A brass valve block hangs beside a sheet-metal partition in a compressor. It has been brazed to its pipes before this support is fitted, and the support ties it to the partition. Lengths are from the block's front end, heights from its underside.

- The block is 30 mm wide and weighs 2.5 kg with its valves. Its middle line runs 50.5 mm from the partition.
- Its underside has two M6 threads on that line, at 10 and 35 mm.
- The partition has two M6 studs at the same lengths, 35 mm below the underside. They stand out 13.5 mm towards the block.
- The support must go in from the side away from the partition, with the block in place, and allow for small errors of the brazed pipes.
- A 6 mm pipe runs down between block and partition at 77 mm, then forward under the block's middle line, with its top 61 mm below the underside.
- A screw head and its washer, 5.7 mm wide, stand 3.8 mm out of the partition at 51.5 mm, 10.5 mm below the underside.
- Indoors, near water pipes.
- 300 a year.

The block is already fixed by its pipes, so the support has to slip in under it and adapt to it. A plain angle does this: a shelf under the block and a leg down the partition. It moves in below the block and over the studs, and nothing on it hooks behind either.

It is laser-cut and folded from 2 mm galvanised sheet, which needs no paint near the water pipes. The shelf is 65.5 mm long and reaches across the block's full width. The leg is 50 mm high, so 15 mm of it bears on the partition below the studs and resists tipping. All four holes are 7 mm, which gives the M6 threads 0.5 mm of play each way.

At 45 mm wide it ends 3.6 mm before the screw head and well before the pipe. On its way in, the leg passes 11 mm above the pipe's forward run. The weakest section is the leg across its two holes. If the bracket carries all the weight, the stress there is about 60 MPa (25 N × 49.5 mm / 20.7 mm³), under half the sheet's yield.

The model, in OpenSCAD:

```openscad
// Block bracket.

$fn = 96;

CLEAR_6 = 7;
BRACKET_T = 2;
BAY_Y = -4.5;
RETURN_Y = 46;
BLOCK = [140, 30, 60];
BLOCK_BOLTS = [10, 35];
BLOCK_BRACKET = [45, 50];
BLOCK_BRACKET_DROP = 35;

wall = BAY_Y - RETURN_Y;

function arc(centre, r, from, to, steps = $fn / 4) =
    [for (i = [0 : steps])
        let (a = from + (to - from) * i / steps)
        centre + r * [cos(a), sin(a)]];

// Holes through sheet at points on or near it.
module pierce(d, points, turn = [0, 0, 0]) {
    for (p = points)
        translate(p) rotate(turn) cylinder(d = d, h = 10, center = true);
}

// Top flange and wall of thickness t, with inside bend radius r.
module sheet_section(front, wall, drop, t, r) {
    bend = [wall + t + r, -t - r];
    polygon(concat(
        [[front, 0]],
        arc(bend, r + t, 90, 180),
        [[wall, -drop], [wall + t, -drop]],
        arc(bend, r, 180, 90),
        [[front, -t]]
    ));
}

difference() {
    rotate([90, 0, 90])
        linear_extrude(BLOCK_BRACKET[0])
            sheet_section(BLOCK[1] / 2, wall, BLOCK_BRACKET[1], BRACKET_T, BRACKET_T);
    pierce(CLEAR_6, [for (x = BLOCK_BOLTS) [x, 0, 0]]);
    pierce(CLEAR_6, [for (x = BLOCK_BOLTS) [x, wall, -BLOCK_BRACKET_DROP]], [90, 0, 0]);
}
```
